Wear tips for a log and rock grapple, to be swapped in a depot with a hammer and punch. 750 a year go on new machines. Datum: the shoulder of the holder, 110 x 68 mm.

- A wedge-shaped nose stands out 88 mm from the shoulder. At the root it is 80 x 44 mm; at its end 32 x 44 mm, lying from 21 mm inward to 11 mm outward of the middle.
- The first and last 23 mm of the nose have parallel flats. The root has a 3 mm fillet. The edges of the nose's two sides are rounded 4 mm, and the 44 mm edges of its end 6 mm.
- A 20 mm spring pin crosses the nose 33 mm from the shoulder, 2 mm inward of the middle. It may retain but not carry load.
- Worst load: 44 kN square to the face, 20 mm from the tip.
- Teeth of the opposite jaw pass at 123 mm centres.

A closed pocket inside a tapered point is hard to machine, so the tooth is lost-wax cast in 42CrMo4 and hardened through to 48 HRC.

The pocket copies the nose with 0.3 mm of play a side. Bending goes into the two pairs of flats and thrust into the nose's end, because the mouth stops 2 mm short of the shoulder. The mouth is flared to clear the root fillet. The pocket's side walls are nearly 12 mm thick.

The tooth reaches 248 mm from the shoulder. It is 68 mm wide at the mouth and 56 mm at the tip, so opposite teeth pass at least 55 mm apart. The weakest section outside the pocket is about 83 mm from the tip, 64 x 40 mm. There, 44 kN × 63 mm gives about 165 MPa.

The pin's hole is 22 mm and sits 0.75 mm towards the tip. Under thrust the pin stays free; if the tooth is pulled, it holds after 0.25 mm.

CAD program (build123d, mm):

```python
"""Tooth."""

from build123d import *

LEAD_IN = 1
TOOTH_W, TOOTH_TIP_W, TOOTH_DEEP, TOOTH_L, TOOTH_STRAIGHT = 68, 56, 110, 248, 130
NOSE_W, NOSE_DEEP, NOSE_L, NOSE_TIP, NOSE_PLAY, NOSE_ROOT = 44, 80, 88, (-21, 11), 0.3, 3
NOSE_FLAT = 23  # parallel flats at root and tip take the tooth's bending, and the nose's end its thrust
MOUTH_GAP = 2  # the tooth never bears on the adapter's shoulder
TOOTH_PIN_AT = (-2, -33)
TOOTH_HOLE_D, TOOTH_HOLE_OFF = 22, 0.75  # the pin only keeps the tooth from sliding off


def outline(*corners):
    """A face through corners (x, y) or (x, y, radius)."""
    if sum(a[0] * b[1] - b[0] * a[1] for a, b in zip(corners, corners[1:] + corners[:1])) < 0:
        corners = corners[::-1]
    with BuildSketch() as sketch:
        with BuildLine():
            FilletPolyline(*[c[:2] for c in corners], radius=[c[2] if len(c) > 2 else 0 for c in corners], close=True)
        make_face()
    return sketch.sketch


def both_sides(*corners):
    """The corners and their mirror images, once round."""
    return [*corners, *[(-c[0], *c[1:]) for c in corners[::-1] if c[0]]]


def nose(play=0.0):
    """What a tooth sits on: a wedge between two pairs of flats."""
    inner, outer = ([(root, 0), (root, -NOSE_FLAT, 10), (tip, NOSE_FLAT - NOSE_L, 10), (tip, -NOSE_L, 6)]
                    for root, tip in ((-NOSE_DEEP / 2 - play, NOSE_TIP[0] - play), (NOSE_DEEP / 2 + play, NOSE_TIP[1] + play)))
    with BuildPart() as part:
        extrude(outline(*inner, *outer[::-1]), NOSE_W / 2 + play, both=True)
        fillet([e for e in part.edges() if abs(e.center().Z) > NOSE_W / 4 and e.center().Y < -1], 4 + play)
    return part.part


POCKET_MOUTH = [size + 2 * (NOSE_PLAY + NOSE_ROOT + LEAD_IN) for size in (NOSE_DEEP, NOSE_W)]


def pocket():
    """The hollow of a tooth; its mouth is flared round the nose's root."""
    with BuildPart() as part:
        add(nose(NOSE_PLAY))
        with BuildSketch(Plane.XZ):
            RectangleRounded(*POCKET_MOUTH, 3 * NOSE_ROOT)
        extrude(amount=2 * NOSE_ROOT, taper=45)
    return part.part


half = TOOTH_DEEP / 2
with BuildPart() as part:
    extrude(outline((-half, -MOUTH_GAP), (-half, -10, 40), (-11, -TOOTH_L, 8), (8, -TOOTH_L, 8), (15, -145, 250), (half, -14, 40), (half, -MOUTH_GAP)), TOOTH_W / 2, both=True)
    with BuildSketch(Plane.ZY):
        add(outline(*both_sides((TOOTH_W / 2, 0), (TOOTH_W / 2, -TOOTH_STRAIGHT), (TOOTH_TIP_W / 2, -TOOTH_L - 1))))
    extrude(amount=TOOTH_DEEP, both=True, mode=Mode.INTERSECT)
    add(pocket(), mode=Mode.SUBTRACT)
    with Locations((TOOTH_PIN_AT[0], TOOTH_PIN_AT[1] - TOOTH_HOLE_OFF)):
        Hole(TOOTH_HOLE_D / 2)

result = part.part
```
